A 400 kW alternator loses about 24 kW as heat. A fan on its rotor has to draw room air forward through the windings and throw it out through windows round the housing. Please design the fan, for 1,800 rpm and 400 sets a year.

Distances run rearward from the drive hub's rear face:

- **Hub:** the face is 170 mm across, with six M10 threads, 26 mm deep, on a 136 mm circle. The shaft behind it is 100 mm in diameter and centres the fan.
- **Closing ring:** a flat aluminium ring, 372 mm inside, 580 mm outside and 3 mm thick, closes the fan's rear. Its front face lies at 49 mm.
- **Housing:** the ring turns in a 584 mm bore that begins at 47 mm. This bore must also pass over the fan during assembly. 

The finished rotor must run smoothly.

The fan is a disc with blades on its rear side. I cast it in sand from A356: it is light at a rim speed of 188.5 × 0.285 = 54 m/s, and it can be welded to the aluminium ring. At 400 a year a pattern is enough.

The thirteen blades are straight and radial, so they draw from the sand. They taper from 7.5 mm at the root to 4.9 mm at the crest. The crests are turned at 49 mm, to give the ring a flat seat.

The disc is 570 mm across and passes the 584 mm bore. It is 10 mm thick, more than the blades, so metal from the riser on the middle can feed their roots.

Toward the hub only a raised seat, 184 mm across, is turned. The 100.2 mm bore centres the fan on the shaft, and six 11 mm holes take the bolts. It is balanced with its ring on.

CAD program (CadQuery, mm):

```python
"""Rotor fan. Cast; radial blades throw the air out through the housing's windows. It is centred on the shaft.

x runs rearward along the shaft; the drive hub's rear face lies at x = 75.
"""

import math
import cadquery as cq

x0 = 75
BLOWER_R, BLOWER_BORE, BLOWER_SEAT_R, BLOWER_T, BLOWER_BLADES = 285, 50.1, 92, 12, 13
BLOWER_WEB, BLOWER_CREST, BLOWER_STOCK = (x0 + 2, x0 + BLOWER_T), 124, 2.5
BLOWER_EYE = 186
DRAFT = math.tan(math.radians(2))

web, crest = BLOWER_WEB, BLOWER_CREST + BLOWER_STOCK

# Web, with the seat for the hub and the bolt holes
fan = (
    cq.Workplane("XY")
    .polyline([
        (x0, BLOWER_BORE),
        (x0, BLOWER_SEAT_R),
        (web[0], BLOWER_SEAT_R + 8),
        (web[0], BLOWER_R),
        (web[1], BLOWER_R),
        (web[1], BLOWER_BORE),
    ])
    .close()
    .revolve(360, (0, 0, 0), (1, 0, 0))
)
bolts = (
    cq.Workplane("YZ", origin=(x0, 0, 0))
    .polarArray(68, 0, 360, 6)
    .circle(11 / 2)
    .extrude(BLOWER_T)
)
fan = fan.cut(bolts)

# One radial blade that stands on the web, with draft and root fillets
root = 7.5
tip = root / 2 - (BLOWER_CREST - web[1]) * DRAFT
side = [(web[1] - 1, root / 2 + 4), (web[1], root / 2 + 4), (web[1], root / 2), (BLOWER_CREST, tip)]
blade = (
    cq.Workplane("XY", origin=(0, 0, 160))
    .polyline(side + [(u, -v) for u, v in side[::-1]])
    .close()
    .extrude(BLOWER_R - 160)
    .edges("|Z")
    .edges(cq.selectors.BoxSelector((web[1] - 0.5, -root / 2 - 1, 0), (web[1] + 0.5, root / 2 + 1, BLOWER_R)))
    .fillet(3)
)

# The blade ends lie on cones about the shaft
envelope = (
    cq.Workplane("XY")
    .polyline([(x0, 170), (x0, BLOWER_R - 4), (crest + 1, BLOWER_R - 6), (crest + 1, BLOWER_EYE)])
    .close()
    .revolve(360, (0, 0, 0), (1, 0, 0))
)
blade = blade.intersect(envelope)

for k in range(BLOWER_BLADES):
    fan = fan.union(blade.rotate((0, 0, 0), (1, 0, 0), 360 * k / BLOWER_BLADES))

result = fan
```
